- The lowest plate of a walking robot's body frame. It joins the body to the legs.
- Positions (x, y) from the body's centre, y rearwards.
- Below: the legs' pad, 60 wide, with M4 threads at (±25.5, −40) and (±25.5, 48). Leads come up at (±11, 48) through bought grommets for a 16 mm hole in a 3 mm panel.
- Above: four M4 posts at (±58, ±52).
- M3 screws of covers and fittings end here: (±71, −80), (±66, −38), (±66, 66), (±62, 80), (±54.5, −70), (±54.5, 20), (±14.5, −68). There is no room for nuts.
- At this height the front cover's inner wall slants across each front corner, from (61, −97) by (76, −82) to (84, −65).
- The covers' inner wall slants across each rear corner too, from (70, 87) to (85, 73).
- When the robot falls on its back, two ribs of the rear cover, 9.5 wide at x ±58, push forwards. Their ends are at y 85.1.
- Lifted by the body, the plate carries about 5 kg of pelvis and legs.
- 40 a year.

Everything here lies in one plane, so a flat sheet is enough: 6061, laser-cut, then drilled and tapped in a jig and anodised.

The grommets ask for 3 mm. That also gives an M3 thread six turns, so the covers and fittings screw straight into the plate without nuts.

The plate is 152 mm wide. Its four corners are cut off, because a square corner would run into the slanted covers. The rear edge is straight at y 85, 0.1 mm from the two ribs. A fall on the back therefore goes edge-on into the plate and not into the cover's screws.

An opening of 42 × 70 mm between the pad's screws takes out 42 × 70 × 3 mm of metal, about 24 g. The pad's four M4 holes lie outside it, so the legs' load passes round the opening.

CAD program (OpenSCAD, mm):

```openscad
// Base plate. z is the height above the floor that the robot stands on; the plate's underside is at BASE_Z.

$fn = 96;

SIDES = [1, -1];
CLEARANCE = 4.5;  // M4
THREAD = 3;  // M3
PAD_W = 60;
PAD_Y = [-50, 62];
PAD_WALL = 9;
PAD_SCREWS = [for (x = [-25.5, 25.5], y = [-40, 48]) [x, y]];
CABLE_HOLE_X = 11;
CABLE_HOLE_Y = 48;
CABLE_HOLE_D = 19;
GROMMET_HOLE_D = 16;
BASE_Z = 342;
PLATE = 3;
FRAME_REAR = 85;
POSTS = [for (x = [-58, 58], y = [-52, 52]) [x, y]];
FRONT_LOW_SCREWS = [[-71, -80], [71, -80]];
COVER_SCREWS = [for (x = [-66, 66], y = [-38, 66]) [x, y]];
REAR_SCREWS = [[-62, 80], [62, 80]];
BAY_SCREWS = [for (x = [-54.5, 54.5], y = [-70, 20]) [x, y]];
IMU_AT = [0, -68];
IMU_SCREW_X = 14.5;
IMU_SCREWS = [for (s = SIDES) IMU_AT + [s * IMU_SCREW_X, 0]];
CORNER_R = 3;
WINDOW_R = 6;
eps = 0.01;

// An outline from its right half, given from bottom to top.
function both_sides(half) =
    concat(half, [for (i = [len(half) - 1 : -1 : 0]) [-half[i][0], half[i][1]]]);

// Rounds the outer corners.
module rounded(r) {
    offset(r = r) offset(delta = -r) children();
}

// A rectangle between two pairs of coordinates.
module panel(us, vs, radius) {
    rounded(radius)
        translate([us[0], vs[0]])
            square([us[1] - us[0], vs[1] - vs[0]]);
}

module plate_holes(d, points) {
    for (p = points)
        translate([p[0], p[1], BASE_Z - eps])
            cylinder(d = d, h = PLATE + 2 * eps);
}

module plate() {
    window_x = PAD_W / 2 - PAD_WALL;

    difference() {
        translate([0, 0, BASE_Z])
            linear_extrude(PLATE)
                rounded(CORNER_R)
                    polygon(both_sides([[68, -88], [76, -80], [76, 72], [65, FRAME_REAR]]));

        plate_holes(GROMMET_HOLE_D, [for (s = SIDES) [s * CABLE_HOLE_X, CABLE_HOLE_Y]]);

        translate([0, 0, BASE_Z - eps])
            linear_extrude(PLATE + 2 * eps)
                panel([-window_x, window_x],
                      [PAD_Y[0] + PAD_WALL, CABLE_HOLE_Y - CABLE_HOLE_D], WINDOW_R);

        plate_holes(CLEARANCE, concat(PAD_SCREWS, POSTS));
        plate_holes(THREAD, concat(FRONT_LOW_SCREWS, COVER_SCREWS, REAR_SCREWS, BAY_SCREWS, IMU_SCREWS));
    }
}

plate();
```
